A roller brush 1,100 mm long hangs from this beam at the end of a cleaning robot, and everything else on that brush head is fixed to it too. From the beam's centre, end plates 1,130 mm apart are each held by two M5 screws, 10 mm above and below its axis; two hinge brackets grip its back with screws at 81.5 and -141.5 mm, a hood sits on top, and sensors and brackets must be adjustable along its length. The bristles come within 22 mm of its vertical centre plane, someone may lift one end with 100 N, and 600 beams a year will live outdoors in spray.

Parts that must slide along the beam ask for slots, so I take a standard 20 x 40 mm slotted profile in 6063-T6, sawn to 1,130 mm. A box tube would need a drilled hole for every fixing and would allow no adjustment.

It stands with its 40 mm side upright. That puts the stiff direction against the weight, and leaves 12 mm between its 20 mm width and the bristles. The section has about 48,000 mm⁴ that way. The longer overhang, from the bracket's screws, is 565 - 81.5 = 483.5 mm, and 100 N at its end bends it by 100 × 483.5² × (223 + 483.5) / (3 × 69,000 × 48,000) = 1.7 mm.

The profile's two cores lie 10 mm either side of the axis, just where the end plates want their screws. They are tapped M5, 19 mm deep, at both ends, and that is the only machining.

The part in FreeCAD (millimetres):

```python
"""Head beam. It runs along z from one end, so its centre is at z = 565; y is up and x points to the brush."""

import FreeCAD as App
import Part
from FreeCAD import Vector

SIDES = (1, -1)
TAP_DRILL = {3: 2.5, 4: 3.3, 5: 4.2, 6: 5}
PROFILE_T, PROFILE_W = 20, 40
PROFILE_CORES = (-10, 10)
SLOT_LIP = 1.6
SLOT_HALF = [(3.1, 0), (3.1, SLOT_LIP), (5.5, SLOT_LIP), (5.5, 3.9), (3.3, 6.1)]  # across, depth
PROFILE_VOID = [(8, 2.6), (8, -2.6), (6, -2.6), (2.4, -6.2), (-2.4, -6.2), (-6, -2.6), (-8, -2.6), (-8, 2.6), (-6, 2.6), (-2.4, 6.2), (2.4, 6.2), (6, 2.6)]
PROFILE_TAP = 19
BEAM_L = 1130


def prism(points, length):
    """A solid along z from the corners of its outline."""
    corners = [Vector(x, y, 0) for x, y in points]
    return Part.Face(Part.makePolygon(corners + corners[:1])).extrude(Vector(0, 0, length))


def slotted_bar(length):
    """Profile 20 x 40 with six slots, 20 along x."""
    bar = Part.makeBox(PROFILE_T, PROFILE_W, length, Vector(-PROFILE_T / 2, -PROFILE_W / 2, 0))
    bar = bar.makeFillet(1, [e for e in bar.Edges if abs(e.BoundBox.ZLength - length) < 0.01])
    slot = prism([(-depth, side * across) for side in SIDES for across, depth in SLOT_HALF[::side]], length)
    faces = [((s * PROFILE_T / 2, v), 90 - s * 90) for s in SIDES for v in PROFILE_CORES] + [((0, s * PROFILE_W / 2), s * 90) for s in SIDES]
    for (x, y), angle in faces:
        place = App.Placement(Vector(x, y, 0), App.Rotation(Vector(0, 0, 1), angle))
        bar = bar.cut(slot.transformed(place.toMatrix()))
    bar = bar.cut(prism(PROFILE_VOID, length))
    for v in PROFILE_CORES:
        bar = bar.cut(Part.makeCylinder(TAP_DRILL[5] / 2, length, Vector(0, v, 0)))
    return bar


length = BEAM_L
ends = (0, 1)

bar = slotted_bar(length)
for end in ends:
    for v in PROFILE_CORES:
        bar = bar.cut(Part.makeCylinder(2.5, 2 * PROFILE_TAP, Vector(0, v, end * length - PROFILE_TAP)))  # M5 in the cores

result = bar.removeSplitter()
Part.show(result)
```
